Fixed nut for the feed of a hand-wound tailstock, 300 a year. The steel screw is M12 x 1.75.

Datum is the point where the screw's axis crosses a plain hole in the iron body. That hole is 18 H7, runs left to right at right angles to the screw, and is 51 mm long. The nut lies in it and must not stand out. It has to line itself up with the screw during assembly, then be held by an M4 set screw that comes straight down 16.5 mm left of the datum and ends 8 mm above the hole's axis. Slackening that screw must let a worn nut be pushed out sideways.

Thrust reaches 3.1 kN in hard use. At full withdrawal the screw's full thread ends only 4.4 mm past the datum. Oil can be given from the right-hand end.

A round bar fits the hole and can turn in it until the screw runs true, so the nut is a plain cylinder, 17.97 mm across and 48 mm long. It ends inside the body on both sides.

Phosphor bronze runs well on a steel screw and takes the wear. The bar is turned and grooved, then cross drilled and tapped M12. At full withdrawal 11 to 13 mm of thread is engaged. At 3.1 kN the pressure on the threads is about 14 N/mm2.

The groove for the set screw is 5 mm wide and turned to 16 mm diameter all round, so the screw finds it whatever angle the nut has taken. Tightened on its floor, the screw holds the nut both ways; backed out of the groove, it lets the nut slide.

A 2 mm hole from the right end leads oil straight to the thread.

CAD program (build123d, mm):

```python
"""Feed nut. The origin is the datum; the nut stands along z with its left end up, and the screw runs along y."""

from build123d import *

OIL_D = 2
OIL_MOUTH = 3.5
FEED_D = 12
NUT_PIN_X = -16.5
NUT_BORE = 18
NUT_L = 48
RUN_PLAY = 0.03
NUT_GROOVE_D, NUT_GROOVE_W = 16, 5  # the set screw is tightened into this groove; slackened, it lets the nut be pushed out
EDGE = 0.5
NUT_D = NUT_BORE - RUN_PLAY
UP = (Align.CENTER, Align.CENTER, Align.MIN)


def end_edges(part):
    """The edges of both end faces."""
    faces = part.faces().filter_by(Plane.XY).sort_by(Axis.Z)
    return faces[0].outer_wire().edges() + faces[-1].outer_wire().edges()


def ring(bore, outside, length):
    with BuildPart() as part:
        Cylinder(outside / 2, length, align=UP)
        Hole(bore / 2)
    return part.part


with BuildPart() as part:
    Cylinder(NUT_D / 2, NUT_L)
    chamfer(end_edges(part), EDGE)
    with Locations(Plane.XZ):
        Hole(FEED_D / 2)
    add(Pos(0, 0, -NUT_PIN_X - NUT_GROOVE_W / 2) * ring(NUT_GROOVE_D, NUT_BORE, NUT_GROOVE_W), mode=Mode.SUBTRACT)
    with Locations(-Plane.XY.offset(-NUT_L / 2)):  # oil way from the right-hand end to the thread
        CounterSinkHole(OIL_D / 2, OIL_MOUTH / 2, NUT_L / 2, 90)

result = part.part
```
